- Window and holder for the red tail lamp of a small drone; 200,000 a year.
- Datum (mm): the lamp's axis, at the inside of the belly cover's rear wall; heights from that axis.
- Lamp: 3 mm LED, pushed in from inside and glued.
- Belly cover: wall about 1.2 thick, with a slot 7 wide from 2.5 below the axis to its top edge at 2.7 above. It is fitted last, from below, around this part.
- Lower shell: its underside lies 2.7 above the axis, with a slot 3.1 wide and 1.1 long, just inside the wall, through a 1.0 floor. The lens is glued to it.
- Must not be pushed out through the wall. Only handling loads.

Clear polycarbonate stands knocks at the tail better than brittle clear plastics, and injection moulding makes window and lamp holder in one piece.

The window is 6.8 x 5.1 mm and 1.8 mm deep, so it passes through the slot and stands slightly proud of the wall. Its lower edge is 2.4 mm below the axis, which leaves 0.1 mm of play at each side and below. A window of the slot's full 7 x 5.2 mm would have none: moulded slightly large, or in a slot slightly small, it would jam or hold the belly cover off the lower shell. A flange 1 mm wider than the slot at the sides and below sits behind the wall and keeps the lens from being pushed out.

A tab 3 mm wide on the top edge enters the lower shell's slot. That places the lens, and glue holds it there, before the belly cover comes up around it.

Behind the flange a sleeve of 5.1 mm takes the LED in a 3.1 mm bore that narrows to 3.0 mm toward the window. That centres the LED but doesn't grip it, so it is glued in. The bore ends 1.3 mm short of the outer face, so the lamp stays covered.

The model, in CadQuery:

```python
"""Tail lens."""

import cadquery as cq

WALL = 1.0
RIB = 1.0
TUB_Z = 16.9
TAIL_LAMP_Z = 14.2
LENS_W = 7
LENS_H = 5.2
LENS_TAB = 3
LENS_PLAY = 0.1  # of the window in the belly cover's slot of LENS_W x LENS_H, at each side and below


def make_tail_lens():
    """Its origin is the lamp's axis on the inside of the belly's rear wall"""
    low, high = TUB_Z - LENS_H - TAIL_LAMP_Z, TUB_Z - TAIL_LAMP_Z
    upright = (False, True, False)
    window = cq.Workplane(origin=(0, 0, low + LENS_PLAY)).box(
        1.8, LENS_W - 2 * LENS_PLAY, LENS_H - LENS_PLAY, centered=upright
    )
    flange = cq.Workplane(origin=(-1, 0, low - 1)).box(1, LENS_W + 2, LENS_H + 1, centered=upright)
    tab = cq.Workplane(origin=(-RIB, 0, high)).box(RIB, LENS_TAB, WALL, centered=upright)
    post = cq.Workplane("YZ", origin=(-3.8, 0, 0)).circle(5.1 / 2).extrude(2.8)
    hole = cq.Workplane("YZ", origin=(-3.8, 0, 0)).circle(3.1 / 2).extrude(4.3, taper=0.6)
    return window.union(flange).union(tab).union(post).cut(hole)


result = make_tail_lens()
```
